This strap ties the two lower side tubes of an underwater vehicle's 316 stainless cage together and is the floor for what stands between them. From the middle of its top face, with x along it, the tubes' inner faces are at x = ±286 mm.

Thruster feet take M6 screws at (258.4, 18.4) and (221.6, -18.4), mirrored on the other side; each thruster pushes 150 N level, 79 mm above the face and at 45° to x. A camera stand or small fittings use M6 screws at x = ±11 and ±77; the camera unit weighs 60 N. A foam float lies flat against the underside, on M8 bolts at x = ±172, so no nut or screw tip may stand out below. Skid hangers, 8 mm thick along x and 36 mm wide, weld underneath at x = ±266. Make 40 a year, for sea water.

With foam against the underside there is no place for nuts, so the M6 holes are tapped. A 6 mm plate gives them one diameter of thread. The plate is 316, to weld to the tubes, and 572 mm long to butt between them. Its width of 50 mm leaves 3.6 mm of metal outside the thruster screws.

The thrust makes 150 × 79 = 11.9 N m, of which 8.4 N m bends the strap lengthwise. The camera adds at most 60 × 572 / 4 = 8.6 N m. If both met at the weakest section, beside a slot where 26 mm of width is left, the stress would be about 109 MPa, roughly half of yield.

That leaves room for four slots, 24 mm wide, between the screw positions. They save about 0.2 kg. The M8 bolts pass through 9 mm holes. The laser cuts the outline, holes and slots, and the threads follow in a jig. The hangers' inner faces stand only 0.6 mm from the outer thruster holes, and a bead there would run into the threads. So each hanger is welded only along its outer face and round the end away from the hole, and a tap clears the thread afterwards.

The model, in FreeCAD:

```python
"""Strap. The origin is the middle of the underside; the top face is at z = 6."""

import math
import FreeCAD as App
import Part
from FreeCAD import Vector

SIDES = (1, -1)
CLEAR = {2: 2.4, 3: 3.4, 4: 4.5, 5: 5.5, 6: 6.6, 8: 9}  # ISO 273 clearance holes
TUBE = 22
TOP_X = 330
KNEE = 33
LOW_X = TOP_X - KNEE
PLATE = 6
STRAP_W = 50
STRAP_SLOTS = [(44, 42), (124, 60)]
STRAP_SLOT_W = 24
STRIP_X = 172
LOWER_POST_X = 240
TOE = 45
LOWER_PITCH = 52
STAND_PITCH = 66
STAND_X = 44


def pair(pitch):
    return [(side * pitch / 2, 0) for side in SIDES]


def circle_of(diameter, count, start=0):
    return [(diameter / 2 * math.cos(a), diameter / 2 * math.sin(a)) for a in (math.radians(start + 360 * k / count) for k in range(count))]


def slot(x, y, length, width):
    r = width / 2
    h = length / 2 - r
    edges = [
        Part.LineSegment(Vector(x - h, y - r, 0), Vector(x + h, y - r, 0)).toShape(),
        Part.Arc(Vector(x + h, y - r, 0), Vector(x + h + r, y, 0), Vector(x + h, y + r, 0)).toShape(),
        Part.LineSegment(Vector(x + h, y + r, 0), Vector(x - h, y + r, 0)).toShape(),
        Part.Arc(Vector(x - h, y + r, 0), Vector(x - h - r, y, 0), Vector(x - h, y - r, 0)).toShape(),
    ]
    return Part.Face(Part.Wire(edges)).extrude(Vector(0, 0, PLATE))


# The skid hangers stand 0.6 from the outer thruster holes: weld them only along their outer faces and round the ends away from the holes
STRAP_TAPS = [*[(side * (LOWER_POST_X + x), y, 6) for side in SIDES for x, y in circle_of(LOWER_PITCH, 2, 90 - TOE)],
              *[(side * STAND_X + x, 0, 6) for side in SIDES for x, _ in pair(STAND_PITCH)]]

length = 2 * LOW_X - TUBE
strap = Part.makeBox(length, STRAP_W, PLATE, Vector(-length / 2, -STRAP_W / 2, 0))

cuts = []
for x, y, thread in STRAP_TAPS:
    cuts.append(Part.makeCylinder(thread / 2, PLATE, Vector(x, y, 0)))
for x, y in pair(2 * STRIP_X):
    cuts.append(Part.makeCylinder(CLEAR[8] / 2, PLATE, Vector(x, y, 0)))
for slot_x, slot_length in STRAP_SLOTS:
    for x, y in pair(2 * slot_x):
        cuts.append(slot(x, y, slot_length, STRAP_SLOT_W))

result = strap.cut(cuts)
Part.show(result)
```
